Under each of a spraying drone's motors, a controller board lies in a bay that is open below. This part shuts the bay, carries the board and takes away its heat. Datum: the bay's centre, x along the arm, y across, in mm.

- Bay: 77 x 33. The flat face round it is 38 wide and runs from x -52 to 48; M3 threads at (±43, ±15).
- A 1 mm rubber gasket lies between.
- Board: 74 x 31, with M3 holes at (-23.5, 7), (23.5, 7) and (26, -7), on spacers 2.5 high.
- Its power transistors stand in a row at y 5.3; a soft pad, 38 x 7, links them to this part.
- Current: 30 A steady, 73 A for seconds.
- Rotor wash blows past; spray and hosing from below; 40 °C.
- The board must come out together with this part.
- 2,000 a year.

Heat has to leave through a sealed lid, so the lid itself is the cooler. Fins that run straight along the arm give one constant section, and I saw the part from a 6063-T6 extrusion, then drill, tumble and anodise it.

The plate is 94 x 38 mm and 3 mm thick. It overlaps the bay by 2.5 mm at the sides and 8.5 mm at the ends, where the four corner screws pass.

Four fins, 4 mm high and 1.6 mm thick, stand at y ±4.5 and ±9.5. The fin at y 4.5 runs right under the transistors' pad. Between the fins of a pair are 3.4 mm, centred on y ±7, so the board's three M3 threads come out in the gaps and never cut a fin. Each thread has 3 mm of metal, six turns. All three go right through the lid, so the board's screws are set in thread lock, which also seals them against spray and hosing. The strips outside y ±10.3 stay flat for the corner screws' heads.

The model, in OpenSCAD:

```openscad
// Mount cover.

$fn = 96;
eps = 0.01;

CLEAR_M3 = 3.4;
TAP_M3 = 3;

COVER_L = 94;
COVER_W = 38;
COVER_T = 3;
FIN_H = 4;
FIN_T = 1.6;
FIN_YS = [-9.5, -4.5, 4.5, 9.5];
COVER_SCREWS = [for (x = [-43, 43], y = [15, -15]) [x, y]];
ESC_SCREWS = [[-23.5, 7], [23.5, 7], [26, -7]];

// Holes of diameter d through the plate.
module drill(places, d) {
    for (p = places)
        translate([p[0], p[1], -COVER_T - eps])
            cylinder(d = d, h = COVER_T + 2 * eps);
}

module cover_section() {
    fins = [
        for (y = FIN_YS)
            each [
                [y - FIN_T / 2, -COVER_T],
                [y - FIN_T / 2, -COVER_T - FIN_H],
                [y + FIN_T / 2, -COVER_T - FIN_H],
                [y + FIN_T / 2, -COVER_T]
            ]
    ];
    polygon([
        [-COVER_W / 2, 0],
        [1 - COVER_W / 2, -COVER_T],
        each fins,
        [COVER_W / 2 - 1, -COVER_T],
        [COVER_W / 2, 0]
    ]);
}

difference() {
    rotate([90, 0, 90])
        linear_extrude(height = COVER_L, center = true)
            cover_section();
    drill(COVER_SCREWS, CLEAR_M3);
    drill(ESC_SCREWS, TAP_M3);
}
```
